- Job: floor of a mower's control box. It carries two 10 kg batteries and lets cooling air out.
- Datum: the machine's middle, and the rear face of the box's front wall.
- Side plates stand 406 to each side. The rear cover's inner face is 219 behind the datum.
- Two upright motors pass through at floor level: 100 mm square flanges, centred 330 to each side and 53 behind.
- Upright walls stand on the floor 250 to each side and part off the motor bays.
- A fan with a 76 mm opening and a 34 mm hub blows into each bay. The air must leave downward, behind the motor.
- The batteries' strap is screwed down with M6, 213.4 to each side and 129 behind.
- Rough ground, dust and damp. 200 a year.

The floor is one 3 mm S235 sheet, laser-cut and folded once, which suits 200 a year and welds to the walls around it.

Each motor stands in a notch 104 wide and 105 deep, open to the front. That leaves 2 mm round the flange, and a motor can be lifted out without disturbing the floor.

Behind each notch are six slots, 84 × 8. Together they open 3,950 mm², a little more than the fan's ring of 3,630 mm². But sharp-edged slots pass air like only about 0.6 of their area, here some 2,400 mm², so the floor does throttle the fan: count on clearly less than its free flow. A 12 mm land remains between slots and notch.

The rear edge is free for 500 mm between the bay walls, right behind the batteries. A 30 mm flange folded upward stiffens it and lies against the cover.

Two 8.7 mm holes take M6 clinch nuts for the strap, because 3 mm of sheet is too thin for a lasting M6 thread.

The part in FreeCAD (millimetres):

```python
"""Box floor. The motors stand in its two notches.

x runs to the right from the machine's middle, y forward, and z up from the floor's underside.
The rear face of the box's front wall lies at y = -249 (WALL_Y).
"""

import math
import FreeCAD as App
import Part
from FreeCAD import Vector

SIDES = (-1, 1)
EDGE_R = 3  # on the corners of cut plates
SPROCKET_Y = -365
HOUSING_FLANGE_T = 20
REDUCER_W = 112
WORM_OFFSET = 63
MOTOR_FLANGE = 100
FRAME_X = 406
REDUCER_X = FRAME_X - HOUSING_FLANGE_T - REDUCER_W / 2
MOTOR_Y = SPROCKET_Y + WORM_OFFSET
BOX_REAR_Y = -470
BOX_FRONT_Y = -246
SKIN_T, WALL_T = 2, 3
FLOOR_FLANGE = 30
OUTLET_AT, OUTLET_SLOT = (350, -408), (84, 8, 16)  # each bay's air leaves through the floor, behind its motor
BATTERY, BATTERY_Y, BATTERY_GAP = (195, 130, 155), -378, 0.4
STRAP_FOOT = 28


def folded(rear, front, height, thickness, radius):
    """The section of a sheet that is bent up at its rear, with the bend's inner radius."""
    x = -FRAME_X
    outer = radius + thickness
    y, z = rear + outer, outer  # the bend's centre
    c = math.sqrt(0.5)
    return Part.Face(Part.Wire([
        Part.LineSegment(Vector(x, rear, height), Vector(x, rear, z)).toShape(),
        Part.Arc(Vector(x, rear, z), Vector(x, y - outer * c, z - outer * c), Vector(x, y, 0)).toShape(),
        Part.LineSegment(Vector(x, y, 0), Vector(x, front, 0)).toShape(),
        Part.LineSegment(Vector(x, front, 0), Vector(x, front, thickness)).toShape(),
        Part.LineSegment(Vector(x, front, thickness), Vector(x, y, thickness)).toShape(),
        Part.Arc(Vector(x, y, thickness), Vector(x, y - radius * c, z - radius * c), Vector(x, rear + thickness, z)).toShape(),
        Part.LineSegment(Vector(x, rear + thickness, z), Vector(x, rear + thickness, height)).toShape(),
        Part.LineSegment(Vector(x, rear + thickness, height), Vector(x, rear, height)).toShape(),
    ]))


def slot(x, y, length, width):
    """A cutter for a slot along y, through the floor."""
    r = width / 2
    low, high = y - length / 2 + r, y + length / 2 - r
    wire = Part.Wire([
        Part.LineSegment(Vector(x + r, low, 0), Vector(x + r, high, 0)).toShape(),
        Part.Arc(Vector(x + r, high, 0), Vector(x, high + r, 0), Vector(x - r, high, 0)).toShape(),
        Part.LineSegment(Vector(x - r, high, 0), Vector(x - r, low, 0)).toShape(),
        Part.Arc(Vector(x - r, low, 0), Vector(x, low - r, 0), Vector(x + r, low, 0)).toShape(),
    ])
    return Part.Face(wire).extrude(Vector(0, 0, WALL_T))


WALL_Y = BOX_FRONT_Y - WALL_T
CLINCH_HOLE = 8.7
STRAP_X = BATTERY[0] + BATTERY_GAP
STRAP_SCREWS = [(s * (STRAP_X + STRAP_FOOT - 10), BATTERY_Y) for s in SIDES]

notch = MOTOR_FLANGE / 2 + 2
floor = folded(BOX_REAR_Y + SKIN_T, WALL_Y, FLOOR_FLANGE, WALL_T, WALL_T).extrude(Vector(2 * FRAME_X, 0, 0))

cutters = []
length, width, pitch = OUTLET_SLOT
for s in SIDES:
    rear = MOTOR_Y - notch
    block = Part.makeBox(2 * notch, BOX_FRONT_Y + 10 - rear, WALL_T, Vector(s * REDUCER_X - notch, rear, 0))
    upright = [e for e in block.Edges if e.BoundBox.ZLength > WALL_T / 2]
    cutters.append(block.makeFillet(EDGE_R, upright))
    for k in range(6):
        cutters.append(slot(s * OUTLET_AT[0] + (k - 2.5) * pitch, OUTLET_AT[1], length, width))
for x, y in STRAP_SCREWS:
    cutters.append(Part.makeCylinder(CLINCH_HOLE / 2, WALL_T, Vector(x, y, 0)))

result = floor.cut(cutters).removeSplitter()
Part.show(result)
```
